Hotels advertise on the back of their delivery robot, and behind the poster lies its service hatch. One part should do both jobs: show the poster and close the hatch.

- Datum: the robot's upright axis and the floor.
- Body's back: 200 mm behind the axis from about 670 mm up, swelling to about 216 mm at 455 mm up.
- Hatch: 264 mm wide, from 466 mm up to the roof.
- Lugs at the hatch's sides: outer faces 135 mm from the middle, taking 2.9 mm thread-forming screws from the side, 203 mm behind the axis, 482 and 770 mm up.
- Poster: under a clear pane, 252 × 464 × 2 mm.
- Below, an emergency stop pad ends 441 mm up. The roof's lower edge is about 968 mm up.
- Staff take it off to reach cables and door releases.
- 1,000 a year; painted to match the body.

It must meet a curved back closely, so I mould it in ABS as a shallow box with 2.5 mm walls. The side walls are trimmed to the body's shape with a 0.3 mm gap.

The box is 274 mm wide and runs from 455 to 965 mm up. It overlaps the hatch by about 5 mm at each side and stays 14 mm above the stop pad.

Its face leans 3°, because the body swells toward the floor. An upright face at the same middle depth would stand only about 8 mm proud at the foot, hardly enough for pane and wall.

A closed recess, 3 mm deep, backs the poster, and the 2 mm pane lies 1 mm below the rim, out of the way of knocks.

Four screws enter from the sides, which leaves the face clean. Their holes run across the mould's pull, so they are drilled in a jig; that saves sliding cores in the mould.

The part in CadQuery (millimetres):

```python
"""Poster frame."""

import math
import cadquery as cq

CLEAR = {3: 3.4, 4: 4.5, 5: 5.5, 6: 6.6}  # ISO 273 medium clearance holes
DRAFT = math.tan(math.radians(1))
SEAM = 0.3  # gap between the frame and the body
BODY_ROWS = [(350, 232, 232, 232, 0), (430, 217, 217, 219, 0.27), (510, 202, 206, 209, 0.56), (590, 190, 198, 203, 0.8),
             *[(z, 185, 195, 200, 0.9) for z in range(670, 1000, 80)]]
FRONT_POWER, REAR_POWER = 8, 6  # of the superellipse
FRAME_HALF, FRAME_LOW, FRAME_HIGH, FRAME_WALL = 137, 455, 965, 2.5
FRAME_Y, FRAME_LEAN = 224, 3
FRAME_MID = (FRAME_LOW + FRAME_HIGH) / 2
FRAME_FACE = cq.Plane(
    origin=(0, FRAME_Y, FRAME_MID),
    xDir=(1, 0, 0),
    normal=(0, math.cos(math.radians(FRAME_LEAN)), math.sin(math.radians(FRAME_LEAN))),
)
PANE_W = 252
PANE_H = 464
PANE_DROP = 9
PANE_SUNK = 3
FRAME_SCREW_Y, FRAME_SCREW_ZS = 203, (482, 770)


def rounded(w, h, r):
    return cq.Sketch().rect(w, h).vertices().fillet(r)


def drafted(workplane, w, h, r, depth, taper=DRAFT):
    """A rounded rectangle carried depth along the plane's normal, gaining taper on each side for each millimetre."""
    gain = depth * taper
    near = rounded(w, h, r)
    far = rounded(w + 2 * gain, h + 2 * gain, r + gain).moved(cq.Location(cq.Vector(0, 0, depth)))
    return workplane.placeSketch(near, far).loft(ruled=True)


def plan_point(row, angle):
    z, half, front, rear, square = row
    turn = math.radians(angle)
    c, s = math.cos(turn), math.sin(turn)
    power = FRONT_POWER if s < 0 else REAR_POWER
    swell = 1 - square + square * (abs(c) ** power + abs(s) ** power) ** (-1 / power)
    return cq.Vector(half * swell * c, (front if s < 0 else rear) * swell * s, z)


def plan(row):
    """The body's outline at a height: between a circle and a crowned square."""
    points = [plan_point(row, 180 + 7.5 * k) for k in range(48)]
    edge = cq.Edge.makeSpline(points, periodic=True, parameters=list(range(49)))
    return cq.Wire.assembleEdges([edge])


def skin():
    """The solid body from base to top."""
    return cq.Workplane(obj=cq.Solid.makeLoft([plan(row) for row in BODY_ROWS]))


def frame_form(inset):
    """The solid poster frame, with the recess for its pane; inset, it is the room inside."""
    form = drafted(
        cq.Workplane("XZ", origin=(0, FRAME_Y + 20, FRAME_MID)),
        2 * (FRAME_HALF - inset), FRAME_HIGH - FRAME_LOW - 2 * inset, 5 - inset, 130,
    )
    beyond = cq.Workplane(FRAME_FACE).workplane(offset=-inset).rect(400, 700).extrude(100)
    recess = drafted(
        cq.Workplane(FRAME_FACE).workplane(offset=-PANE_SUNK - inset).center(0, PANE_DROP),
        PANE_W + 1 + 2 * inset, PANE_H + 1 + 2 * inset, 2 + inset, 10, 0.1,
    )
    return form.cut(beyond).cut(recess)


def frame_moulding():
    return frame_form(0).cut(frame_form(FRAME_WALL)).cut(skin().translate((0, SEAM, 0)))


screw_holes = (
    cq.Workplane("YZ", origin=(-200, 0, 0))
    .pushPoints([(FRAME_SCREW_Y, z) for z in FRAME_SCREW_ZS])
    .circle(CLEAR[3] / 2)
    .extrude(400)
)

result = frame_moulding().cut(screw_holes)
```
